The wrist body swings in the forearm's fork and houses the last motor. Datum: swing axis = Z, tool axis = X, in mm.

- Fork cheeks: Z ±39. Fork wall, with its rubber plug: 77.5 from the swing axis.
- Swing reducer: body 63, in to Z 32; output 40 at Z 29, eight M3 on 27, screwed from inside. Peak 29 N m.
- Trunnion at Z −37: pilot 35.8, four M3 on 43.
- Motor: 53 across corners, X −45 to 44, on an adapter that seats at X 44 with a 59 spigot, 2.2 long, and six M3 on 65.
- A cap closes the back at X −46 with four M3 on 63.5.
- Stop: a 5 mm pin in the fork, at radius 37 on the forearm's line, reaches in to Z −32. Travel is ±120°. The pin must meet 4 mm pads 2° later.

The tool side carries 5 kg. IP54. Make 500 a year.

Two crossing cylinders describe this part: a 72 mm barrel along the tool axis for the motor, and a drum of 43 mm radius along the swing axis for the bearings. I cast them as one in A356, in sand, and mill the seats.

The barrel's bore is 57 mm, 2 mm clear of the motor's corners all round, and leaves a 7.5 mm wall for the end screws. At 74 mm wide the body clears each cheek by 2 mm.

A 4.5 mm web takes the reducer's output. Eight M3 screws, tightened to only 2.4 kN to spare the cast web under their heads, hold 8 × 2.4 × 0.15 × 13.5 = 39 N m at a friction of 0.15, above the 29 N m peak. They go in through the 36 mm trunnion opening.

The stop is a groove in the trunnion face, 6.35 mm wide and 6 mm deep, running 127° to either side. Pads fill its ends, and the metal behind them is the hard stop.

The part in CadQuery (millimetres):

```python
"""Wrist body."""

import math
import cadquery as cq

J5_LIMIT = 120
OVERRUN = 2
STOCK = 2  # on cast faces that are machined
LEAD = 0.5  # lead-in chamfer
DRILL_POINT = 0.3  # of its diameter
PLAY = 0.04  # of a pilot in its seat
PITCH = {3: 0.5}
CLEAR = {3: 3.4}
PX = (1, 0, 0)
NX = (-1, 0, 0)
NY = (0, -1, 0)
PZ = (0, 0, 1)
NZ = (0, 0, -1)


def tapped(spots, m, depth):
    """Threads with their pilot holes, from a workplane that faces into the metal."""
    thread = spots.circle(m / 2).extrude(depth)
    pilot = spots.circle((m - PITCH[m]) / 2).extrude(depth + 2 * PITCH[m])
    return thread.union(pilot)


def bored(d, depth, way, spot):
    """A seat that fits, with its lead-in."""
    at, into = cq.Vector(*spot), cq.Vector(*way)
    seat = cq.Workplane(obj=cq.Solid.makeCylinder(d / 2, depth, at, into))
    return seat.union(cq.Workplane(obj=cq.Solid.makeCone(d / 2 + LEAD, d / 2, LEAD, at, into)))


def zero_mark(way, spot):
    """One of a pair of gauge holes, which lie in line across a joint at its zero"""
    d, depth = 3, 2
    at, into = cq.Vector(*spot), cq.Vector(*way)
    mark = cq.Workplane(obj=cq.Solid.makeCylinder(d / 2, depth, at, into))
    return mark.union(cq.Workplane(obj=cq.Solid.makeCone(d / 2, 0, DRILL_POINT * d, at + into * depth, into)))


def polar(r, angle, at=(0, 0)):
    return at[0] + r * math.cos(math.radians(angle)), at[1] + r * math.sin(math.radians(angle))


THIN_17_BODY, THIN_17_FRONT, THIN_17_OUT, THIN_17_OUT_PCD = 63, 19, 40, 27
CUP_14_PCD = 65
J5_PIN_D = 5
FORE_SIDE = 48
J5_KEEP_PCD = 74
WRIST_D = 72
WRIST_BACK = -46
WRIST_FRONT = 44
WRIST_W = 37
WRIST_DRUM = 43
WRIST_BORE = 57
J5_OUT, J5_WEB, J5_OPENING, J5_TRUNNION_PCD = FORE_SIDE - THIN_17_FRONT, 4.5, 36, 43
WRIST_LENGTH = WRIST_FRONT - WRIST_BACK


def stop_groove(r, width, depth, half, z):
    outer, inner = r + width / 2, r - width / 2
    return (
        cq.Workplane("XY", origin=(0, 0, z))
        .moveTo(*polar(outer, -half))
        .threePointArc((outer, 0), polar(outer, half))
        .threePointArc(polar(width / 2, half + 90, polar(r, half)), polar(inner, half))
        .threePointArc((inner, 0), polar(inner, -half))
        .threePointArc(polar(width / 2, -half - 90, polar(r, -half)), polar(outer, -half))
        .close()
        .extrude(depth)
    )


def wrist_skin():
    wide = WRIST_W + STOCK
    drum = (
        cq.Workplane("XZ")
        .polyline([(0, -wide), (WRIST_DRUM - 0.5, -wide), (WRIST_DRUM + 0.4, 0), (WRIST_DRUM - 0.5, wide), (0, wide)])
        .close()
        .revolve(360, (0, 0, 0), (0, 1, 0))
    )
    barrel = cq.Workplane("YZ", origin=(WRIST_BACK, 0, 0)).circle(WRIST_D / 2).extrude(WRIST_LENGTH)
    return drum.union(barrel).intersect(cq.Workplane("XY").box(200, 200, 2 * WRIST_W))


def wrist_core(prints=20):
    floor, roof = 9 - WRIST_W, J5_OUT - J5_WEB - 2.5
    bore = (
        cq.Workplane("YZ", origin=(WRIST_BACK - prints, 0, 0))
        .circle(WRIST_BORE / 2)
        .extrude(WRIST_LENGTH + 2 * prints)
    )
    web = cq.Workplane("XY", origin=(0, 0, roof)).rect(68, 100).extrude(50 - roof)
    room = cq.Workplane("XY", origin=(0, 0, floor)).circle(WRIST_DRUM - 6).extrude(roof - floor)
    return bore.cut(web).union(room)


wrist = wrist_skin().cut(wrist_core())

# J5 stop groove
groove_r, groove_width, groove_depth, groove_pad = J5_KEEP_PCD / 2, 6.35, 6, 4
groove_half = J5_LIMIT + OVERRUN + math.degrees((J5_PIN_D / 2 + groove_pad - groove_width / 2) / groove_r)
wrist = wrist.cut(stop_groove(groove_r, groove_width, groove_depth, groove_half, -WRIST_W))

# reducer room, J5 pilot and J5 screws
wrist = wrist.cut(
    cq.Workplane("XY", origin=(0, 0, J5_OUT + 2)).circle(THIN_17_BODY / 2 + 1).extrude(WRIST_W - J5_OUT - 2)
)
wrist = wrist.cut(bored(THIN_17_OUT + PLAY, 2, NZ, (0, 0, J5_OUT + 2)))
wrist = wrist.cut(
    cq.Workplane("XY", origin=(0, 0, J5_OUT))
    .polarArray(THIN_17_OUT_PCD / 2, 0, 360, 8)
    .circle(CLEAR[3] / 2)
    .extrude(-J5_WEB - 0.5)
)

# trunnion seat, J5 screw seat and trunnion screws
wrist = wrist.cut(bored(J5_OPENING, 16, PZ, (0, 0, -WRIST_W)))
wrist = wrist.cut(
    cq.Workplane("XY", origin=(0, 0, J5_OUT - J5_WEB - 4)).circle(J5_OPENING / 2 - 1).extrude(4)
)
wrist = wrist.cut(
    tapped(cq.Workplane("XY", origin=(0, 0, -WRIST_W)).polarArray(J5_TRUNNION_PCD / 2, 45, 360, 4), 3, 6)
)

# adapter seat, J6 screws and cap screws
wrist = wrist.cut(bored(WRIST_BORE + 2, 2.5, NX, (WRIST_FRONT, 0, 0)))
wrist = wrist.cut(
    tapped(cq.Workplane("ZY", origin=(WRIST_FRONT, 0, 0)).polarArray(CUP_14_PCD / 2, 90, 360, 6), 3, 7)
)
wrist = wrist.cut(
    tapped(cq.Workplane("YZ", origin=(WRIST_BACK, 0, 0)).polarArray(63.5 / 2, 45, 360, 4), 3, 7)
)

# J5 zero
wrist = wrist.cut(zero_mark(NY, (0, WRIST_DRUM, 12 - WRIST_W)))

result = wrist
```
